In a walking robot's leg, this upright piece carries the foot's lift joint out from the hip. Datum: the hip axis, at the underside of the hip plate; u outward, z up.

- Hip plate, 3 mm thick: slots 7.25 × 3.25 mm centred at u = 2 and 18; holes for M3 screws from above at u = −7 and 11.
- A stirrup, 3 mm thick, crosses at right angles at u = 0. It is slotted from its top edge down to z = −10.5 and comes up from below.
- Lift axis at u = 38, z = −10.5. A servo horn lies on the rear face with its arm toward the hip, held by an M2 screw on the axis and a 1.7 mm tapping screw in one of its holes, 7, 9, 11, 13 or 15 mm from the axis.
- The lower body plate lies 27.5 mm below the datum.
- Load: 3.9 N upward at u = 52.5, acting 12.5 mm behind the piece's middle plane.
- Pupils take the joint apart often.
- Yearly need: 18,000, cut from plastic sheet.

The load bends the piece mainly in its own plane, so a plate on edge is stiff where it counts. I cut it by laser from 3 mm acrylic, 58 mm long and 21 mm deep, tapering to 8 mm at the outer end.

Two tabs, 7 mm wide and 3 mm high, locate it in the hip plate. Two T-slots hold M3 nuts against turning, so the screws go in from above and no thread is cut in plastic.

A 3.25 mm slot runs from the bottom edge to half depth and laps with the stirrup. That is the weakest section, with 10.5 mm of depth left. There 3.9 N × 52.5 mm = 205 N mm, and 205 / 55 = 3.7 MPa, even if the hip plate helps nothing. The load's offset adds 49 N mm of twist, about 2 MPa.

The horn's centre screw goes through a 2.2 mm hole on the lift axis. Four more follow, 5, 9, 13 and 17 mm toward the hip. Those at 9 and 13 mm match holes in the horn, and the one at 13 gives the tapping screw the longer lever.

The model, in build123d:

```python
"""Link plate. About the hip axis at the height of the lift axis: x outward, y up."""

from build123d import *

T = 3  # cast acrylic, all plates
PLAY = 0.25  # stirrup in the lap slot; the sheet is bought to 3 +-0.15
M2_HOLE = 2.2
M3_HOLE = 3.2
SLOT_DEPTH, NUT_SEAT = 8, 3.2  # T-slot: its depth, and the shoulder that the nut bears on
NUT_SLOT = (5.7, 2.6)
HIP_INNER = -13
LINK_H = 21
LINK_KNEE = 28.5
LINK_END = 45
LINK_END_H = 8
LINK_CORNER = 3
LINK_TABS, LINK_TAB_L, LINK_SCREWS = (2, 18), 7, (-7, 11)
LIFT_U = 38
LINK_HOLES = (0, 5, 9, 13, 17)  # back from the lift axis


def outline(points):
    """A face from its corners, whichever way round they run."""
    twice_area = sum(a[0] * b[1] - b[0] * a[1] for a, b in zip(points, points[1:] + points[:1]))
    with BuildSketch() as sketch:
        Polygon(*(points if twice_area > 0 else points[::-1]), align=None)
    return sketch.sketch


def t_slot():
    """Slot for an M3 screw and its nut; it runs down from an edge at the origin."""
    with BuildSketch() as sketch:
        Rectangle(M3_HOLE, SLOT_DEPTH, align=(Align.CENTER, Align.MAX))
        with Locations((0, -NUT_SEAT)):
            Rectangle(*NUT_SLOT, align=(Align.CENTER, Align.MAX))
    return sketch.sketch


h = LINK_H / 2
corners = [(HIP_INNER, h), (HIP_INNER, LINK_CORNER - h), (HIP_INNER + LINK_CORNER, -h), (LINK_KNEE, -h), (LINK_END, -LINK_END_H / 2), (LINK_END, LINK_END_H / 2), (LINK_KNEE, h)]
with BuildPart() as link:
    with BuildSketch():
        add(outline(corners))
        with Locations(*[(u, h + T / 2) for u in LINK_TABS]):
            Rectangle(LINK_TAB_L, T)
        with Locations(*[(u, h) for u in LINK_SCREWS]):
            add(t_slot(), mode=Mode.SUBTRACT)
        Rectangle(T + PLAY, h, align=(Align.CENTER, Align.MAX), mode=Mode.SUBTRACT)  # cross lap with the stirrup
        with Locations(*[(LIFT_U - r, 0) for r in LINK_HOLES]):
            Circle(M2_HOLE / 2, mode=Mode.SUBTRACT)
    extrude(amount=T / 2, both=True)

result = link.part
```
